A robot's hollow forearm has a window in each side, through which fitters reach the motor leads. Each window needs a lid, the same for both sides: 800 a year.

The window is 126 × 68 mm with 12 mm corner radii, in a machined flat on an aluminium casting. The flat is at least 12 mm wide all round. A 1 mm rubber gasket lies between. The forearm rolls and swings quickly, over a metre out from the shoulder, in welding spatter and grinding dust. The lid comes off for cable service and carries no load.

A flat cover for a flat face needs no forming, so I cut it by laser from 5 mm aluminium 5052-H32 and paint it. It weighs 0.18 kg. Even 3 mm steel would be 0.31 kg, on an arm that has to accelerate it.

The outline is 150 × 92 mm with 24 mm corners. It follows the window at an even 12 mm, so the gasket has the same width everywhere. Six 4.5 mm holes for M4 screws run along the middle of that rim, 6 mm from the edge: one near each corner and one halfway along each long side. No two neighbours are more than 70 mm apart, and the 5 mm sheet is there to keep the gasket pressed between them. The lid is symmetrical, so it fits either side and either way round.

CAD program (FreeCAD, mm):

```python
"""Extension lid."""

import math
import FreeCAD as App
import Part
from FreeCAD import Vector

CLEAR = {3: 3.4, 4: 4.5, 5: 5.5, 6: 6.6, 8: 9, 10: 11, 12: 13.5}  # ISO 273 medium


def outline(x0, x1, y0, y1, radius):
    """A wire around an oblong with rounded corners."""
    centres = [
        (x1 - radius, y1 - radius),
        (x0 + radius, y1 - radius),
        (x0 + radius, y0 + radius),
        (x1 - radius, y0 + radius),
    ]
    spots = []
    for i, (x, y) in enumerate(centres):
        angles = [math.radians(90 * i + a) for a in (0, 45, 90)]
        spots.append([Vector(x + radius * math.cos(a), y + radius * math.sin(a), 0) for a in angles])
    edges = []
    for spot, following in zip(spots, [*spots[1:], spots[0]]):
        edges.append(Part.Arc(*spot).toShape())
        edges.append(Part.LineSegment(spot[-1], following[0]).toShape())
    return Part.Wire(edges)


def inset(oblong, by):
    """The same outline, that much further in."""
    x0, x1, y0, y1, radius = oblong
    return outline(x0 + by, x1 - by, y0 + by, y1 - by, radius - by)


def nearest(oblong, by, points):
    """Places near those points on a line that runs that far inside an outline."""
    line = inset(oblong, by)
    places = []
    for x, y in points:
        p = line.distToShape(Part.Vertex(x, y, 0))[1][0][0]
        places.append((round(p.x, 1), round(p.y, 1)))
    return places


EXTENSION_LID, EXTENSION_LID_T = (346, 496, -46, 46, 24), 5
EXTENSION_LID_SCREWS = nearest(EXTENSION_LID, 6, [(346, 46), (421, 46), (496, 46), (496, -46), (421, -46), (346, -46)])

lid = Part.Face(outline(*EXTENSION_LID)).extrude(Vector(0, 0, EXTENSION_LID_T))
holes = [Part.makeCylinder(CLEAR[4] / 2, EXTENSION_LID_T + 2, Vector(x, y, -1)) for x, y in EXTENSION_LID_SCREWS]

result = lid.cut(holes)
Part.show(result)
```
